The suction fan of a robot vacuum needs a casing that guides the air, carries the motor's support and hangs in rubber. Datum: the shaft's axis, z = 0 at the inlet face.

- Impeller, 80,000 rpm: its blade edges run from radius 11 at z 5.5 to radius 21.8 at z 12.6, and its back is at z 16.9.
- A vaned plate that holds the motor sits at z 19.5 to 22.5 and is joined for good. Behind it a foam ring fills z 32 to 44.
- A foam ring, 32 mm outside and 22 inside, seals the inlet face to the dust bin.
- Two rubber grommets stand upright, 34 mm either side of the axis at z 8. Their necks are 5.2 mm thick and 2.6 long.
- Suction of 25 kPa pulls the fan toward the bin with 20 N.
- Keep within 30 mm of the axis, except at the grommets.
- Fingers must not reach the blades.
- 200,000 a year.

The casing has to follow the spinning blades closely and hold its shape, so it is moulded in PC-ABS, which is stiff and tough. Its inner cone runs about 0.8 mm from the blades' tips: close enough to limit leakage, with room for moulding scatter and the motor's play.

The inlet is 22 mm wide, like the foam ring on its face. Two bars across it leave gaps of about 6 mm, too narrow for a finger.

Behind the impeller the bore steps from radius 24 to 24.8. That ledge sets the vaned plate's depth before welding. The wall then runs on to z 44 round the foam.

Two ears carry the fan. They are 2.6 mm thick, to suit the grommets' necks, and stand edge-on to the pull, 11.5 mm deep. They meet the casing over only the rear 4 mm of that depth. There 10 N on an 8 mm lever gives about 11 MPa, which PC-ABS bears. Their eyes are closed rings, so the grommets cannot slip out under suction.

CAD program (build123d, mm):

```python
"""Fan housing."""

import math
from build123d import *

DRAFT = 0.7  # degrees, on the ears; the turned walls have their own taper
SIDES = (-1, 1)  # the robot's left and right
FAN_EAR = (8, 34)
FAN_EYE = 5.2
ADD = Mode.ADD
CUT = Mode.SUBTRACT
TOOL = Mode.PRIVATE


def outline(*corners):
    """A polygon; a third number rounds its corner."""
    spots, ends, edges = [Vector(c[0], c[1]) for c in corners], [], []
    for k, corner in enumerate(corners):
        here, r = spots[k], corner[2] if len(corner) > 2 else 0
        back, on = (spots[k - 1] - here).normalized(), (spots[(k + 1) % len(spots)] - here).normalized()
        half = math.radians(back.get_angle(on)) / 2
        ends.append((here + back * (r / math.tan(half)), here + (back + on).normalized() * (r / math.sin(half) - r), here + on * (r / math.tan(half))) if r else (here, None, here))
    for k, (start, middle, end) in enumerate(ends):
        if (ends[k - 1][2] - start).length > 1e-6:
            edges.append(Edge.make_line(ends[k - 1][2], start))
        if middle is not None:
            edges.append(Edge.make_three_point_arc(start, middle, end))
    return Face(Wire(edges))


def rect(x0, x1, y0, y1, r=0):
    return outline((x0, y0, r), (x1, y0, r), (x1, y1, r), (x0, y1, r))


def disc(d, at=(0, 0)):
    return Pos(*at) * Face(Wire.make_circle(d / 2))


def discs(d, points):
    return [disc(d, at) for at in points]


def prism(sketch, z0, z1, mode=ADD, draft=DRAFT, plane=Plane.XY):
    """Extrudes a sketch, or a list of them, from z0 to z1; it narrows on the way by its draft."""
    way = plane.z_dir * math.copysign(1, z1 - z0)
    faces = [plane.offset(z0) * face for one in (sketch if isinstance(sketch, list) else [sketch]) for face in one.faces()]
    if not draft:
        return extrude(faces, abs(z1 - z0), way, mode=mode)
    solids = [extrude(face, abs(z1 - z0), way, mode=TOOL).solid() for face in faces]
    solids = [s.draft([f for f in s.faces() if abs(f.normal_at().dot(way)) < 0.5], Plane(plane.offset(z0).origin, z_dir=way), draft) for s in solids]
    return Part(solids) if mode == TOOL else add(solids, mode=mode)


def block(sketch, z0, z1, mode=ADD):
    return prism(sketch, z0, z1, mode, 0)


def across(sketch, y0, y1, mode=ADD, draft=0):
    """Extrudes a sketch of (x, z) along y."""
    return prism(sketch, -y0, -y1, mode, draft, Plane.XZ)


def turned(*corners, mode=ADD):
    """Revolves an outline of (r, z) about z."""
    return revolve(Plane.XZ * outline(*corners), Axis.Z, mode=mode)


FAN_R = 27
FAN_LONG = 44
DIFFUSER_Z = 19.5


def fan_eyes():
    """They close round the grommets, which carry the gasket's push and the pull of the suction."""
    return discs(FAN_EYE, [(s * FAN_EAR[1], FAN_EAR[0]) for s in SIDES])


with BuildPart() as housing:
    turned((11, 0), (15, 0), (15.2, 3), (FAN_R - 0.4, 11), (FAN_R, 14), (FAN_R - 0.3, FAN_LONG), (FAN_R - 1.9, FAN_LONG), (FAN_R - 2.2, DIFFUSER_Z), (FAN_R - 3, DIFFUSER_Z), (FAN_R - 3.2, 13), (11, 4.4, 2))
    block([rect(-12, 12, s * 3, s * 4.6) for s in SIDES], 0, 2)  # finger guard
    for s in SIDES:  # ears
        prism(rect(s * 25, s * (FAN_EAR[1] + 6.5), -1.3, 1.3), 14, 2.5)
    across(fan_eyes(), -3, 3, CUT)

result = housing.part
```
